Along the top and bottom edges of a cabinet door, a magnetic gasket needs a flat seat. The door is a tray of 1.2 mm sheet, 596 wide and 23 deep, with a bend radius of 1.2 inside. Measured from the tray's outer edges, its two upright sides already have seats, 28 wide at one side and 40 at the other, level with the tray's rim. The gasket is 15 wide, and its outer edge runs 10 inside the tray's top and bottom edges. It pulls with 30 N/m when the door is opened. With two on each of four doors, the yearly number is 3,200.

The pull is only about 16 N over this length, so flatness and a level joint at the corners matter more than strength. An angle of 1.2 mm S235, laser cut and folded, matches the tray and welds to it easily.

Its seat is 26.8 wide. With the tray's 1.2 wall it reaches 28 from the outer edge, 3 beyond the gasket's inner side at 25.

The other leg lies against the tray's wall. It starts 6 mm from the door's face, which clears the tray's inner bend, and brings the seat level with the rim at 23.

Between the two side seats there is 596 - 28 - 40 = 528 mm. The angle is 527.6 long, so it drops in with 0.2 at each end and the gasket crosses no real gap. It is coated with the door after welding.

CAD program (FreeCAD, mm):

```python
"""Door angle. y = 0 is the inside of the tray's wall, 1.2 in from its outer edge; z = 0 is the door's face."""

import math

import FreeCAD as App
import Part
from FreeCAD import Vector

T = 1.2
SEAM = 0.2
DOOR_W = 596
DOOR_D = 23
DOOR_LIP, HINGE_LIP = 28, 40  # the gasket's seats

width = DOOR_LIP
length = DOOR_W - DOOR_LIP - HINGE_LIP

# The section of the folded sheet: bend radius T inside, 2 * T outside
x = SEAM - length / 2
bend = Vector(x, -2 * T, DOOR_D - 2 * T)
diagonal = Vector(0, math.sqrt(0.5), math.sqrt(0.5))

p1 = Vector(x, 0, 6)
p2 = Vector(x, 0, DOOR_D - 2 * T)
p3 = Vector(x, -2 * T, DOOR_D)
p4 = Vector(x, T - width, DOOR_D)
p5 = Vector(x, T - width, DOOR_D - T)
p6 = Vector(x, -2 * T, DOOR_D - T)
p7 = Vector(x, -T, DOOR_D - 2 * T)
p8 = Vector(x, -T, 6)

section = Part.Wire([
    Part.LineSegment(p1, p2).toShape(),
    Part.Arc(p2, bend + diagonal * (2 * T), p3).toShape(),
    Part.LineSegment(p3, p4).toShape(),
    Part.LineSegment(p4, p5).toShape(),
    Part.LineSegment(p5, p6).toShape(),
    Part.Arc(p6, bend + diagonal * T, p7).toShape(),
    Part.LineSegment(p7, p8).toShape(),
    Part.LineSegment(p8, p1).toShape(),
])
result = Part.Face(section).extrude(Vector(length - 2 * SEAM, 0, 0))
Part.show(result)
```
